Cameras and range sensors ride high above a field robot's nose, and this part holds them up. Coordinates: x from the middle, y rearward from midway between the axles, z above the floor.

- The body's sides are at x ±111, with M4 threads at y −205 and −180, z 203.2 on each side.
- Clear covers fill the space between the sides up to z 318; from there their flanks slope in to x ±68 at z 358, the top.
- An upright hoop of 15 mm tube stands behind: top centreline at y −30, z 574, corners at x ±87. Its feet run along the body at z 188. The two are to be welded together at the top.
- The sensor head's flat brackets lean back 12.5°. Their M3 points are at (±102, −69, 464) and (±106, −76, 436).
- The head weighs 0.5 kg; bumps reach 3 g.
- Nothing may stand above z 600.
- Outdoor use; one piece.

One bent tube reaches from side to side over the covers without a joint. I choose 15 × 1.5 mm in aluminium 6061-T4, a temper that bends well and welds, formed over a mandrel with a single 40 mm radius.

The feet run along the body, and the legs lean back 12.5° to suit the brackets. They close in from x ±118.5 to ±87 at the top. There the tube lies 15.1 mm from the other hoop's centreline, a 0.1 mm gap for the weld.

A bump gives 0.5 × 3 × 9.81 = 15 N, 264 mm above the feet. Shared by two legs and divided by a modulus of 196 mm³, that is 10 MPa. Each foot's screws, 25 mm apart, take about 79 N.

The foot holes are 6.1 mm, for sleeves that keep the M4 screws from crushing the tube. Four 3.4 mm holes take the brackets. All are drilled in a jig after bending.

The part in CadQuery (millimetres):

```python
"""Front hoop."""

import math
import cadquery as cq

BODY_X = 111
BODY_Y = 221
HOOP_D, HOOP_WALL, HOOP_R = 15, 1.5, 40
SLEEVE_HOLE = 6.1
HOOP_X, HOOP_TOP_X, HOOP_KNEE, HOOP_TOP = BODY_X + HOOP_D / 2, 87, 343, 574
REAR_HOOP = dict(z=188, foot=-30, top=-30, screws=(-205, -100))
FRONT_HOOP = dict(z=REAR_HOOP["z"] + HOOP_D + 0.2, foot=-127, top=REAR_HOOP["top"] - HOOP_D - 0.1, screws=(-205, -180))
HOOP_LEAN = math.degrees(math.atan2(FRONT_HOOP["top"] - FRONT_HOOP["foot"], HOOP_TOP - FRONT_HOOP["z"]))
CROSSBAR_Z = 467
CROSSBAR_Y = FRONT_HOOP["foot"] + (CROSSBAR_Z - FRONT_HOOP["z"]) * math.tan(math.radians(HOOP_LEAN))
BRACKET_SCREWS = (-3, -32)
CLEAR = {2: 2.4, 3: 3.4, 4: 4.5, 5: 5.5}  # clearance holes, by the screw's size


def leg_point(hoop, z):
    """The middle of a hoop's left leg at that height."""
    x = HOOP_X - (HOOP_X - HOOP_TOP_X) * max(z - HOOP_KNEE, 0) / (HOOP_TOP - HOOP_KNEE)
    return cq.Vector(x, hoop["foot"] + (hoop["top"] - hoop["foot"]) * (z - hoop["z"]) / (HOOP_TOP - hoop["z"]), z)


def hoop_corners(hoop):
    left = [cq.Vector(HOOP_X, -BODY_Y, hoop["z"]), *(leg_point(hoop, z) for z in (hoop["z"], HOOP_KNEE, HOOP_TOP))]
    return left + [cq.Vector(-p.x, p.y, p.z) for p in reversed(left)]


def hoop_tube(hoop):
    corners = hoop_corners(hoop)
    path = cq.Wire.makePolygon(corners).fillet(HOOP_R)
    tube = (
        cq.Workplane("ZX", origin=corners[0].toTuple())
        .circle(HOOP_D / 2)
        .circle(HOOP_D / 2 - HOOP_WALL)
        .sweep(path)
    )
    screws = (
        cq.Workplane("YZ", origin=(0, 0, hoop["z"]))
        .pushPoints([(y, 0) for y in hoop["screws"]])
        .circle(SLEEVE_HOLE / 2)
        .extrude(HOOP_X + HOOP_D, both=True)
    )
    return tube.cut(screws)


lean = math.radians(HOOP_LEAN)
LEG = cq.Plane(
    origin=(0, CROSSBAR_Y, CROSSBAR_Z), xDir=(1, 0, 0), normal=(0, -math.cos(lean), math.sin(lean))
)  # y runs up the front hoop
LEG_SCREWS = [(leg_point(FRONT_HOOP, CROSSBAR_Z + h * math.cos(lean)).x, h) for h in BRACKET_SCREWS]

leg_holes = (
    cq.Workplane(LEG)
    .pushPoints([(s * x, h) for s in (1, -1) for x, h in LEG_SCREWS])
    .circle(CLEAR[3] / 2)
    .extrude(HOOP_D, both=True)
)

result = hoop_tube(FRONT_HOOP).cut(leg_holes)
```
